This gear takes the drive from a robot's waist motor to the input sleeve of a hollow reducer. The sleeve hangs downward, 52 mm outside and 32 mm inside, and its end face has six M4 threads, 9 mm deep, on a 42 mm circle. Take that end face as the datum. A 27-tooth pinion of module 1, 20°, stands 57 mm off the axis and spans from 14 mm below the datum to 4 mm above it. A fixed 30 mm tube runs up through the middle. The case floor lies 16 mm below the datum and the reducer's body 12 mm above; the room around is 148 mm across. The wheel carries 18 N m at peak and turns at up to 1,530 rpm in grease. The ratio wanted is about 3.2, centres may close by 0.15 mm, and we make 500 a year.

With 57 mm between centres and 27 teeth on the pinion, the wheel gets 87 teeth and an 89 mm tip circle. It is hobbed from heat-treated 42CrMo4 bar and nitrided, so no quench distorts a thin, wide gear.

A recess of 52 mm, 3 mm deep and ground, sits over the sleeve's end and centres the teeth on the reducer. Six M4 screws pass through the 9 mm web from below. At peak each has to hold 18 / 0.021 / 6 = 143 N by friction, so no key is needed. Their heads hang 4 mm under the wheel and clear the floor by 3 mm.

The 12 mm face runs from 9 mm below the datum to 3 mm above, wholly inside the pinion's length. The 32 mm bore matches the sleeve and leaves 1 mm all round the fixed tube. Teeth are 0.06 mm thin, half of the play that lets the pair run with its centres close.

The model, in CadQuery:

```python
"""Waist wheel. Its lower face lies at z = 0, with z upward, so the datum, the sleeve's end face, is at z = 9."""

import math
import cadquery as cq


def ring(d, count, start=0.0):
    return [polar(d / 2, start + 360 * k / count) for k in range(count)]


def polar(r, angle):
    return r * math.cos(math.radians(angle)), r * math.sin(math.radians(angle))


CLEAR = {3: 3.4, 4: 4.5, 5: 5.5, 6: 6.6, 8: 9.0, 16: 18.0}
LEAD_IN = 0.5
PILOT, MODULE = 3, 1
BACKLASH = 0.06  # of each gear: a pair still runs free with its centres 0.16 too close
WAIST_WHEEL = 87
WAIST_WHEEL_T = 12
WAIST_SLEEVE_D, WAIST_BORE, WHEEL_SCREWS = 52, 32, ring(42, 6)


def spur(blank, teeth, z0, z1):
    """Trims a blank to involute teeth of 20 degrees, the first on +x."""
    pitch = MODULE * teeth / 2
    base, root, tip = pitch * math.cos(math.radians(20)), pitch - 1.25 * MODULE, pitch + 1.1 * MODULE

    def half(r):
        a = math.acos(min(base / r, 1))
        return math.degrees((math.pi * MODULE / 2 - BACKLASH) / (2 * pitch) + math.tan(math.radians(20)) - math.radians(20) - math.tan(a) + a)

    radii = (root, pitch - 0.2 * MODULE, tip)
    near, far = [[polar(r, a + way * half(r)) for r in radii] for a, way in ((0, 1), (360 / teeth, -1))]
    space = (
        cq.Workplane("XY", origin=(0, 0, z0))
        .moveTo(*near[0])
        .threePointArc(near[1], near[2])
        .lineTo(*far[2])
        .threePointArc(far[1], far[0])
        .close()
        .extrude(z1 - z0)
        .val()
    )
    spaces = cq.Workplane("XY").polarArray(0, 0, 360, teeth).eachpoint(lambda loc: space.moved(loc))
    return blank.cut(spaces)


# the square outer corners: both end faces' rims and both ends of the bore
corners = cq.selectors.StringSyntaxSelector("<Z or >Z") + cq.selectors.RadiusNthSelector(0)

wheel = (
    cq.Workplane("XY")
    .circle(MODULE * (WAIST_WHEEL + 2) / 2)
    .circle(WAIST_BORE / 2)
    .extrude(WAIST_WHEEL_T)
    .faces(">Z")
    .workplane()
    .circle(WAIST_SLEEVE_D / 2)
    .cutBlind(-PILOT)
    .edges(corners)
    .chamfer(LEAD_IN)
)

# sleeve screws
wheel = wheel.faces("<Z").workplane(origin=(0, 0, 0)).pushPoints(WHEEL_SCREWS).hole(CLEAR[4])

result = spur(wheel, WAIST_WHEEL, 0, WAIST_WHEEL_T)
```
